Carries a laser head on the carriage of a gantry's beam. Datum: centre of the carriage's top; the rail runs left to right.

- Carriage: 27 wide, four M3 threads on a 20 square, 3.5 deep.
- Laser head: axis 28 forward, 20 mm opening, four M3 on a 20 square, flange 28 square, from above or below.
- 15 N down, 39 forward.
- Beam's top: 13 below the datum.
- Drive belt: lies against the carriage's rear side, 6 wide, centred 4.5 below the datum. Both ends finish here under a toothed jaw 5 thick, a separate piece drawn up by two M3 screws. Pull up to 40 N. The belt's return run passes behind at the same height, 25.6 to 26.9 rearward, and must stay clear.
- Hose chain: 12 high, its lower run on the beam's level, 41 rearward; least bend radius 18. Its upper end is screwed here.
- Right stop: an M4 screw's head on the beam, 20 rearward.
- Left stop: a nose and a switch's lever, 0.5 to 9 above the datum, within 7 of the rail's centreline.
- 50 a year.

Three heights decide the shape: a low shelf for the laser head, a ledge beside the carriage for the belt, and a high tail for the chain.

- The block is 26.5 high. With the carriage's 13 that lifts the chain 39.5, a bend radius of 19.75 against the 18 required. An M3 x 30 on a washer then has 3.0 mm of thread.
- The shelf is 6 thick and flat on both faces. The block's wall stands 14 from the optical axis, so the 28 mm flange just fits. Under 15 N the stress beside the opening is about 3 MPa, low for PETG.
- The belt's ends lie on a ledge in an open box. The jaw slides in behind them, and its two screws, reached through a window, draw it toward locknuts held in the block.
- The ledge's right end is hollowed for the stop screw's head.

The whole profile is one outline, 32 wide, so it prints on its left side with the shelf bending along the layers.

The model, in CadQuery:

```python
"""Head holder. Stands on the X carriage, centred on it: a shelf in front for the laser head, a box for the belt's jaw and a tail for the chain behind."""

import math
import cadquery as cq

CELL = 20
SIDE_TOP = 3 * CELL
CAR_W = 27
CAR_TOP = 13
CAR_HOLES = 20
STOP_SEAT, STOP_PLAY = 2, 0.1  # a hollow of this depth takes a stop screw's head on a full face
CAP_HEADS = {3: (5.5, 3, 2.5), 4: (7, 4, 3), 5: (8.5, 5, 4)}
CLEAR = {3: 3.4, 4: 4.5, 5: 5.5}
CLOSE_M3 = 3.2
COUNTERBORES = {3: 7.5, 4: 7.6, 5: 9.2}  # that for M3 takes a washer
WASHERS = {3: (3.2, 7, 0.5), 4: (4.3, 9, 0.8), 5: (5.3, 10, 1)}
TAPPING_PILOT = 2.3
LOCKNUTS = {3: (5.5, 2.4, 4), 5: (8, 3.2, 5)}  # across flats, height of the hexagon, height
LEAD_IN = 0.5
BELT_PITCH = 2
BELT_W = 6
BELT_BACK = 0.376
TEETH = 20
PITCH_R = TEETH * BELT_PITCH / (2 * math.pi)
IDLER_RACE_W = 8.7
CLAMP_GAP = 0.5
CAR_Z = SIDE_TOP + CAR_TOP
HOLDER_FLOOR = 16
HOLDER_PLAY = 0.15
HOLDER_H = HOLDER_FLOOR + CELL
BEAM_TOP = CAR_Z + HOLDER_H
X_RAIL_Y = -CELL / 2
X_BELT_Y = 10.2  # the belt's back lies on the X carriage's side
X_IDLER_SEAT = WASHERS[5][2] + LOCKNUTS[5][2]
X_BELT_Z = BEAM_TOP + X_IDLER_SEAT + IDLER_RACE_W / 2
HEAD_W, HEAD_H, HEAD_FRONT, HEAD_REAR, HEAD_ROUND, HEAD_EDGE = 32, 26.5, -14, 24.2, 2, 0.5
SHELF_T, SHELF_FRONT = 6, -41
LENS_Y, LENS_D, LENS_HOLES = -28, 20, 20  # seat for the bought laser head: both faces are clear for a flange 28 square, or M3 washers
TAIL_T, TAIL_END = 9, 47.5
JAW_T = 5
JAW_TOP = 12.5
JAW_RELIEF = 1
JAW_OPEN = 1.2
JAW_PLAY = 0.2
JAW_SCREWS, JAW_SCREW_Z, JAW_NUT_Y, JAW_NUT_PLAY = 9, 4, 7.8, 0.1
LEDGE_DROP = 11.7  # the ledge under belt and jaw, which also meets the stop screw
X_BELT_BACK = X_BELT_Y - X_RAIL_Y - PITCH_R - BELT_BACK
JAW_FACE, JAW_FOOT = X_BELT_BACK + CLAMP_GAP, X_BELT_Z - BELT_W / 2 - BEAM_TOP - CAR_TOP
END_HOLES = (8.5, 16.5)
X_CHAIN_Y = 31
X_CHAIN_MOVING = 8.3
X = cq.Vector(1, 0, 0)


def both(width, middle=0):
    return (middle - width / 2, middle + width / 2)


def stop_seat(body, d, face, way, zs):
    """Cuts the hollow for an upright stop screw's head into the point face, which looks along way."""
    head = CAP_HEADS[d][0] / 2 + STOP_PLAY
    origin = cq.Vector(*face, zs[0]) + way * (head - STOP_SEAT)
    return body.cut(cq.Workplane("XY", origin=origin.toTuple()).circle(head).extrude(zs[1] - zs[0]))


side, floor = CAR_W / 2 + HOLDER_PLAY, JAW_FOOT - JAW_PLAY
heel, back, roof = JAW_FACE - JAW_RELIEF, JAW_FACE + JAW_T + JAW_OPEN, JAW_TOP + JAW_PLAY
flats, _, high = (size + JAW_NUT_PLAY for size in LOCKNUTS[3])

box = [(heel, 0), (heel, roof), (back, roof), (back, floor)]
ledge = [(side, floor), (side, LEAD_IN - LEDGE_DROP), (side + LEAD_IN, -LEDGE_DROP), (HEAD_REAR, -LEDGE_DROP)]  # also the reference edge
tail = [(HEAD_REAR, HEAD_H - TAIL_T), (TAIL_END, HEAD_H - TAIL_T), (TAIL_END, HEAD_H)]
shelf = [(HEAD_FRONT, HEAD_H), (HEAD_FRONT, SHELF_T), (SHELF_FRONT, SHELF_T), (SHELF_FRONT, 0)]
holder = (
    cq.Workplane("YZ")
    .polyline(box + ledge + tail + shelf)
    .close()
    .extrude(HEAD_W / 2, both=True)
    .edges(cq.selectors.NearestToPointSelector((0, HEAD_FRONT, HEAD_H)))
    .fillet(HEAD_EDGE)
    .edges(cq.selectors.NearestToPointSelector((0, HEAD_REAR, HEAD_H - TAIL_T)))
    .fillet(HEAD_ROUND)
    .edges("|Z")
    .edges("<Y or >Y")
    .fillet(HEAD_ROUND)
)

top = cq.Workplane("XY", origin=(0, 0, HEAD_H))
seat = cq.Workplane("XY", origin=(0, LENS_Y, SHELF_T))
holder = (
    holder.copyWorkplane(top)
    .rarray(CAR_HOLES, CAR_HOLES, 2, 2)
    .hole(CLEAR[3])
    .copyWorkplane(seat)
    .cskHole(LENS_D, LENS_D + 0.6, 90)
    .copyWorkplane(seat)
    .rarray(LENS_HOLES, LENS_HOLES, 2, 2)
    .hole(CLOSE_M3)
    .copyWorkplane(top)
    .pushPoints([(X_CHAIN_MOVING - at, X_CHAIN_Y - X_RAIL_Y) for at in END_HOLES])
    .hole(TAPPING_PILOT)
)

# the jaw's screws are driven from behind, through a window; their locknuts are pushed in from below
window = (
    cq.Workplane("XZ", origin=(0, back, JAW_SCREW_Z))
    .slot2D(JAW_SCREWS + COUNTERBORES[3], COUNTERBORES[3])
    .extrude(back - HEAD_REAR)
)
screws = (
    cq.Workplane("XZ", origin=(0, heel, JAW_SCREW_Z))
    .pushPoints([(x, 0) for x in both(JAW_SCREWS)])
    .circle(CLEAR[3] / 2)
    .extrude(heel)
)
holder = holder.cut(window).cut(screws)

shoulder = flats / 2 * math.tan(math.radians(30))
nut = (
    cq.Workplane("XZ", origin=(0, JAW_NUT_Y, JAW_SCREW_Z))
    .polyline([
        (-flats / 2, -JAW_SCREW_Z),
        (flats / 2, -JAW_SCREW_Z),
        (flats / 2, shoulder),
        (0, 2 * shoulder),
        (-flats / 2, shoulder),
    ])
    .close()
    .extrude(high)
)
for x in both(JAW_SCREWS):
    holder = holder.cut(nut.translate((x, 0, 0)))

holder = stop_seat(holder, 4, (HEAD_W / 2, CELL / 2 - X_RAIL_Y), X, (-LEDGE_DROP, WASHERS[4][2] + CAP_HEADS[4][1] + LEAD_IN - CAR_TOP))

result = holder
```
